48 of these blades carry 2000 A from a breaker's arm to a fixed stud. All positions are behind the front ring's outer face; radii are from the axis.

- **Arm:** groove of 35 mm radius, centred 7.5 mm back; its lead-in cone starts at 33 mm.
- **Stud:** 39.5 mm radius, up to 2 mm off axis. It comes from the rear and its nose stops 33 to 43 mm back.
- **Rings:** at 0 to 1.9 and 36.9 to 38.4 mm. Their 6.4 mm slots each take two blades, with floors at 45.5 mm. The rear ring's bore radius is 42 mm, and it must locate the blade lengthwise.
- **Springs:** four 6 mm coils, centred 5.5, 13.5, 43 and 51.5 mm back, reaching in to 52.2 mm.

Arm and stud should each lift the blade 1 mm and be pressed alike, with 17 to 22 N. Keep below 2 A/mm². Overall length is limited to 70 mm. 960,000 a year.

Nearly a million flat copper blades a year means blanking from strip. Half-hard copper ETP carries the current, and 8 µm of barrel-plated silver keeps the joints low in resistance. At 3.04 mm thick, two blades leave 0.32 mm play in a slot.

The lobes' crests stand at 34 and 38.5 mm radius, 1 mm inside arm and stud. The rear crest is 49 mm back, 6 mm past the nose of the shallowest stud. The lobes then average 28.3 mm back and the springs 28.4 mm, so both press alike. The rear lobe is a crown that opens to 43 mm at the tail, to catch a stud reaching 41.5 mm.

A notch 2.5 mm wide straddles the rear ring. The least section runs from its corner to the nearest spring seat: 7.6 × 3.04 = 23 mm², or 1.8 A/mm² at 42 A. Round seats 1.3 mm deep in the back keep the springs in place. The blade is 59.8 mm long, and its corners are rounded.

The model, in build123d:

```python
"""Finger."""

from build123d import *

STUD_D = 79  # standard fixed contact 79 of a 2000 A breaker truck
ARM_GROOVE_D = 70  # behind a collar of 72 with a 30 degree flank, led in by a 15 degree cone from 66
WIPE = 1  # how far arm and fixed contact lift a finger off the rings
FRONT_SHEET, SHEET, RING_GAP = 1.9, 1.52, 35
WEB_Z = -FRONT_SHEET - RING_GAP
SLOT_FLOOR = 45.5
BLADE, TIP, TAIL = 3.04, 1.8, -58
BELLY, BACK = 42.5, 53.5
ARM_LOBE_FRONT, ARM_LOBE_REAR, ARM_LOBE_FOOT, ARM_LOBE_R = -4, -10, -14, 3
STUD_LOBE_AT, STUD_LOBE_END = -49, -43  # crowned, and placed so that both lobes press alike
LEAD_IN, RUN_OUT = 4.5, 1.7  # fall of the crown at its two ends
NOTCH_W, HEEL = 2.5, 42  # the notch astride the rear ring; its lips still overlap it by 1 at full lift
CORNER_R, LIP_R = 1, 0.4
COIL_D = 6
LOOP_R = 55
SPRING_BITE = 0.2  # it lies on its seats under tension, and is drawn this far into them
SEATS = (-5.5, -13.5, -43, -51.5)

arm_crest, stud_crest = ARM_GROOVE_D / 2 - WIPE, STUD_D / 2 - WIPE
notch_rear, notch_front = (WEB_Z - SHEET / 2 + side * NOTCH_W / 2 for side in (-1, 1))
with BuildPart() as finger:
    with BuildSketch() as blade:
        with BuildLine():
            outline = Polyline(
                (STUD_LOBE_END, stud_crest + RUN_OUT), (STUD_LOBE_END, HEEL), (notch_rear, HEEL),
                (notch_rear, SLOT_FLOOR), (notch_front, SLOT_FLOOR), (notch_front, HEEL),
                (notch_front + NOTCH_W, BELLY), (ARM_LOBE_FOOT, BELLY),
                (ARM_LOBE_REAR, arm_crest), (ARM_LOBE_FRONT, arm_crest), (ARM_LOBE_FRONT, SLOT_FLOOR),
                (TIP, SLOT_FLOOR), (TIP, BACK), (TAIL, BACK), (TAIL, stud_crest + LEAD_IN))
            ThreePointArc(outline @ 1, (STUD_LOBE_AT, stud_crest), outline @ 0)
        make_face()
        fillet([v for v in blade.vertices() if v.Y > stud_crest and abs(v.X - WEB_Z) > NOTCH_W], CORNER_R)
        fillet(blade.vertices().group_by(Axis.Y)[0], ARM_LOBE_R)
        fillet([v for v in blade.vertices() if abs(v.X - WEB_Z) < NOTCH_W], LIP_R)
        with Locations([(x, LOOP_R + SPRING_BITE) for x in SEATS]):
            Circle(COIL_D / 2, mode=Mode.SUBTRACT)
        fillet(blade.vertices(Select.LAST), CORNER_R)
    extrude(amount=BLADE)

result = finger.part
```
